- This pulley turns a stage light's yoke, works its end stop and marks its middle position.
- Datum z = 0: top of the steel bridge below it.
- Shaft: 30 mm neck under a 45 mm flange whose face is at z = 17.5. M3 threads in the flange on a 39 mm circle at 0, 90, 180 and 260°.
- Belt: HTD 3M, 300 long, 6 wide, at z = 10.3 to 16.3, from a 16-tooth pinion 71.5 mm away; ratio 5 to 1.
- Stop ring: loose on the bridge, z = 0 to 2, bore 30.4, outside 50, with a tab 10 wide out to 48 mm radius. The pulley must drag it by the tab and keep it from lifting more than 1 mm. Screw heads that stop the tab begin at 40.5 mm radius and are 4 high.
- Home sensor: reads a 3 × 2 mm magnet at 44 mm radius, 0°, z = 17.5.
- Ceiling at z = 22.5; a rib at 52 mm radius.
- Torque: 1.1 N m driving, 12 N m against the stop.
- 2,000 a year.

Teeth, stop lug, ring keeper and magnet holder in one piece call for moulding, and at 2,000 a year one mould replaces several small parts. Glass-filled nylon bears the stop's load.

The ratio gives 80 teeth. The rim is 8 mm wide for the 6 mm belt, on a 2.5 mm web that screws against the flange.

A sleeve round the neck reaches down to 0.6 mm above the stop ring and keeps it flat. Opposite the magnet, a lug 12 mm wide and 3.8 mm thick ends 0.6 mm above the bridge, so it overlaps the ring by 1.4 mm yet passes inside the screw heads. At the stop it takes 12 N m / 32 mm = about 375 N. The lug's inner corner meets the tab 19° aslant, so about 120 N of this pushes the lug outward and bends it across its thin side too. If only the web held it, its root would see about 110 MPa, all that moist glass-filled nylon stands. But the rim holds it as well, and just below the rim, 8.2 mm from the load, it sees about 70 MPa.

A 2 mm thick flag on the rim carries the magnet at 44 mm. A small pad by the lug takes the sprue, clear of the flange. Lug and sleeve taper, so the part draws straight out.

The model, in build123d:

```python
"""Pan pulley. z = 0 is the rim's lower face, 9.5 mm above the top of the bridge; PULLEY_Z is its height above the underside of the 2 mm bridge."""

import math
from build123d import *

WALL = 2.5
DRAFT = 1
PLATE_T = 2
M3_CLEAR = 3.4
MAGNET_HOLE = 3.1
BELT_PITCH = 3
PULLEY_W = 8
GROOVE_DEEP, GROOVE_R, GROOVE_FLANK, GROOVE_TIP_R = 1.28, 0.91, 7, 0.3        # the pulley groove of HTD 3M
PAN_TEETH = 80
PULLEY_Z = 11.5
PAN_NECK = 30
PAN_PULLEY_PCD = 39
LUG = (32, 35.8, 12)
RING_PLAY = 0.6                                        # above the stop ring, and under the lug
GATE_PAD_X, GATE_PAD_D = -27.5, 5
PAN_HALL_X = 44
FLAG_W = 8
FLAG_T = 2
PAN_PULLEY_ANGLES = (0, 90, 180, 260)


def polar(r, angle):
    return r * math.cos(math.radians(angle)), r * math.sin(math.radians(angle))


def tan(angle):
    return math.tan(math.radians(angle))


def upward(face):
    return face if face.normal_at().Z > 0 else -face


def outline(points, radius=0):
    """A polygon with rounded corners."""
    area = sum(a[0] * b[1] - b[0] * a[1] for a, b in zip(points, [*points[1:], points[0]]))
    with BuildSketch() as sketch:
        Polygon(*(points if area > 0 else points[::-1]), align=None)
        if radius:
            fillet(sketch.vertices(), radius)
    return sketch.sketch


def turned(profile, axis=Axis.Z):
    """A profile of (radius, height) revolved about Z, or of (x, radius) about X."""
    with BuildPart() as part:
        with BuildSketch(Plane.XZ):
            add(outline(profile))
        revolve(axis=axis)
    return part.part


def peg(d, z0, z1, draft=DRAFT):
    """A drafted round post or core pin: d across at z0, narrower toward z1."""
    return turned([(0, z0), (d / 2, z0), (d / 2 - abs(z1 - z0) * tan(draft), z1), (0, z1)])


def holes(d, places):
    with BuildSketch() as sketch:
        with Locations(*places):
            Circle(d / 2)
    return sketch.sketch


def pulley_r(teeth):
    """Tip radius of an HTD 3M pulley."""
    return teeth * BELT_PITCH / (2 * math.pi) - 0.38


def pulley_outline(teeth):
    """Each groove has a round root, straight flanks that open outward, and rounded tips; one lies on +x."""
    tip = pulley_r(teeth)
    root = Vector(tip - GROOVE_DEEP + GROOVE_R, 0)
    along, across = Vector(polar(1, GROOVE_FLANK)), Vector(polar(1, GROOVE_FLANK + 90))
    beside = root + across * (GROOVE_R + GROOVE_TIP_R)
    flank = math.sqrt((tip - GROOVE_TIP_R) ** 2 - beside.dot(across) ** 2) - beside.dot(along)
    centre = beside + along * flank
    side = [root + across * GROOVE_R, centre - across * GROOVE_TIP_R, centre + (centre.normalized() - across).normalized() * GROOVE_TIP_R, centre.normalized() * tip]
    other = [Vector(p.X, -p.Y) for p in side]
    pitch = [Edge.make_three_point_arc(*other[:0:-1]), Edge.make_line(other[1], other[0]), Edge.make_three_point_arc(other[0], (tip - GROOVE_DEEP, 0), side[0]),
             Edge.make_line(side[0], side[1]), Edge.make_three_point_arc(*side[1:]), Edge.make_three_point_arc(side[3], polar(tip, 180 / teeth), other[3].rotate(Axis.Z, 360 / teeth))]
    return upward(Face(Wire([edge.rotate(Axis.Z, 360 * k / teeth) for k in range(teeth) for edge in pitch])))


PAN_PULLEY_SCREWS = [polar(PAN_PULLEY_PCD / 2, a) for a in PAN_PULLEY_ANGLES]
PAN_SLEEVE_Z = PLATE_T + PLATE_T + RING_PLAY - PULLEY_Z                       # the sleeve keeps the stop ring down


def pulley(teeth, bore, screws):
    """A toothed rim on a web; the web's outer face is at z = PULLEY_W."""
    rim = pulley_r(teeth) - 3.5
    with BuildPart() as wheel:
        with BuildSketch():
            add(pulley_outline(teeth))
        extrude(amount=PULLEY_W)
        add(peg(2 * rim, 0, PULLEY_W - WALL), mode=Mode.SUBTRACT)
        with Locations((0, 0, PULLEY_W)):
            Hole(bore / 2, PULLEY_W)
            with Locations(*screws):
                Hole(M3_CLEAR / 2, PULLEY_W)
    return wheel.part


bore, web = PAN_NECK / 2 + 0.05, PULLEY_W - WALL
with BuildPart() as wheel:
    add(pulley(PAN_TEETH, 2 * bore, PAN_PULLEY_SCREWS))
    add(turned([(bore + 0.15, PAN_SLEEVE_Z), (bore + 1.35, PAN_SLEEVE_Z), (bore + 1.5, web), (bore, web)]))
    for z, less in ((web, 0), (PAN_SLEEVE_Z - PLATE_T, 0.3)):         # lug that drags the stop ring
        with BuildSketch(Plane.XY.offset(z)):
            with Locations((-(LUG[0] + LUG[1]) / 2, 0)):
                Rectangle(LUG[1] - LUG[0] - less, LUG[2] - less)
    loft()
    with BuildSketch(Plane.XY.offset(PULLEY_W)):                      # flag for the home magnet, and a pad for the gate
        SlotCenterPoint((pulley_r(PAN_TEETH) + 2, 0), (PAN_HALL_X, 0), FLAG_W)
        add(holes(MAGNET_HOLE, [(PAN_HALL_X, 0)]), mode=Mode.SUBTRACT)
        add(holes(GATE_PAD_D, [(GATE_PAD_X, 0)]))
    extrude(amount=FLAG_T)

result = wheel.part
```
